Two pressed handles of a crimping tool hinge on this piece. Take the outer face of the near ear as zero and measure inward along the axis.

- Outer handle: near ear from 0 to 2.28 mm, with a 6 mm H7 hole; far ear from 15.52 to 17.8 mm, with a 5 mm hole. The piece must be fast in both.
- Inner handle: walls from 2.5 to 4.78 mm and from 13.02 to 15.3 mm, with 6 mm H7 holes. It turns 30° and must stay free.
- Between those walls sits a nylon arbor with a 6.2 mm bore.

The hardest squeeze puts 4.4 kN across the joint, shared by both sides. It is greased, works in salt water and is never taken apart. We need 20,000 a year.

A shouldered rivet suits a joint that is never opened. It is cold headed from drawn stainless 316, which withstands salt and can still be closed cold, then ground and blackened.

A neck 6.02 mm across and 2 mm long presses into the near ear. The rest of the shank is 5.96 mm, so the inner handle turns on it. The shank ends in a shoulder at 15.52 mm, against the inside of the far ear. The shoulder takes the riveting blow and keeps the ears apart, so the joint stays free. Beyond it a stub swells to fill the 5 mm hole and closes into a head 7.5 mm wide.

Each side carries 2.2 kN, over 2.5 mm between the middles of the ear and the inner wall. That bends the shank to 2200 × 2.5 / 20.8 = 264 MPa, and shears the stub at 2200 / 19.6 = 112 MPa.

CAD program (CadQuery, mm):

```python
"""Handle rivet, drawn as closed. The near ear's outer face is at z = 0, and inward is -Z."""

import cadquery as cq

RIVET_HOLE = 6
STUB_HOLE = 5
TAIL_T = 8
SHEET, CHANNEL_R = 2.28, TAIL_T / 2 + 0.12  # the handles' sheet; half the room between the inner handle's walls, which also takes a jaw's tail, TAIL_T thick
SWELL_H = 2.5
SIDE_Z = CHANNEL_R + SHEET
EAR_Z = SIDE_Z + SWELL_H
HANDLE_HEAD = (9.5, 7, 2.2)
NECK_D, NECK_L, RIVET_D = RIVET_HOLE + 0.02, 2, RIVET_HOLE - 0.04
HANDLE_SHANK = 2 * EAR_Z - SHEET
UPSET_D, UPSET_H = 7.5, 1.5  # closing heads

d, flat, h = HANDLE_HEAD
shank = [(NECK_D, NECK_L), (RIVET_D, HANDLE_SHANK - NECK_L)]
end = [(STUB_HOLE, SHEET), (UPSET_D, UPSET_H)]

part = (
    cq.Workplane("XZ")
    .polyline([(0, 0), (d / 2, 0), (d / 2, h / 2), (flat / 2, h), (0, h)])
    .close()
    .revolve(360, (0, 0, 0), (0, 1, 0))
    .edges("%CIRCLE")
    .edges(">>Z[1]")
    .fillet(0.5)
)
for across, run in shank + end:
    part = part.faces("<Z").workplane().circle(across / 2).extrude(run)

result = part.faces("<Z").edges().fillet(0.8)
```
